A tilting camera head needs its front closed, with two lenses looking out. The head is a barrel along x, 23 mm long and 23 mm in diameter with 1.1 mm end chamfers, cut flat 8.1 mm in front of its axis; the flat has a recess 20.2 × 13.6 mm and 0.7 mm deep, and the 16 × 8 mm camera sits with its front in the plane of the flat, held to the head by two M1.6 screws from below. The lenses are 4.2 mm across, at x = ±5.5 on the centre line, and stand 1.1 mm proud of the camera, where they must not be the first thing to touch the ground. The part carries no load beyond handling, lives outdoors in dry weather, and is needed 5,000 times a year.

This is a small, unloaded cover with a curved edge, which suits a moulding in dark PA6-GF30.

At 1.2 mm thick the plate stands 0.1 mm proud of the lenses, so the plastic meets a flat surface first. Its upper and lower edges continue the barrel's curve and its ends the chamfers, so nothing sticks out as the head tilts.

A rim on the back, 19.8 × 13.2 mm and 0.6 mm high, drops into the recess with 0.2 mm all round and stops short of its floor, so the plate seats on the flat. The rim's opening is 16.2 × 8.2 mm and locates the camera's front with 0.1 mm a side. The camera is glued there first and both are fitted as one: the rim is loose in its recess, so this glue and the camera's screws are all that keeps the plate on the head.

The lens holes are 4.8 mm, which leaves 0.3 mm round each lens for scatter. All features open to front or back, so a plain two-part mould makes the piece, parting at the back of the plate.

The part in FreeCAD (millimetres):

```python
"""Camera face."""

import FreeCAD as App
import Part
from FreeCAD import Vector

SIDES = (-1, 1)
HEAD_D = 23
HEAD_W = 23
HEAD_CHAMFER = 1.1
FACE_Y = -9.3
FACE_T = 1.2
FACE_RIM = (19.8, 13.2)
RIM_T = 0.6
LENS_X = 5.5
LENS_HOLE = 4.8
CAMERA_SIZE = (16, 8, 5.1)


def pair(x, y):
    return [(s * x, y) for s in SIDES]


def plate(width, height, y, thickness):
    """A plate centred on the Y axis, from y towards +y."""
    return Part.makeBox(width, thickness, height, Vector(-width / 2, y, -height / 2))


def head_barrel():
    r, half, cut = HEAD_D / 2, HEAD_W / 2, HEAD_CHAMFER
    corners = [(-half, 0), (half, 0), (half, r - cut), (half - cut, r), (cut - half, r), (-half, r - cut)]
    points = [Vector(x, y, 0) for x, y in corners]
    return Part.Face(Part.makePolygon(points + points[:1]))


barrel = head_barrel().revolve(Vector(0, 0, 0), Vector(1, 0, 0), 360)
part = barrel.common(plate(HEAD_W, HEAD_D, FACE_Y, FACE_T))

# a rim locates it in the head's recess, and the camera in its opening
rim = plate(*FACE_RIM, FACE_Y + FACE_T, RIM_T)
rim = rim.makeFillet(1.5, [e for e in rim.Edges if abs(e.Length - RIM_T) < 1e-6])
rim = rim.cut(plate(CAMERA_SIZE[0] + 0.2, CAMERA_SIZE[1] + 0.2, FACE_Y + FACE_T - 1, RIM_T + 2))
part = part.fuse(rim).removeSplitter()

for x, z in pair(LENS_X, 0):
    part = part.cut(Part.makeCylinder(LENS_HOLE / 2, HEAD_D / 2, Vector(x, 0, z), Vector(0, -1, 0)))

result = part
Part.show(result)
```
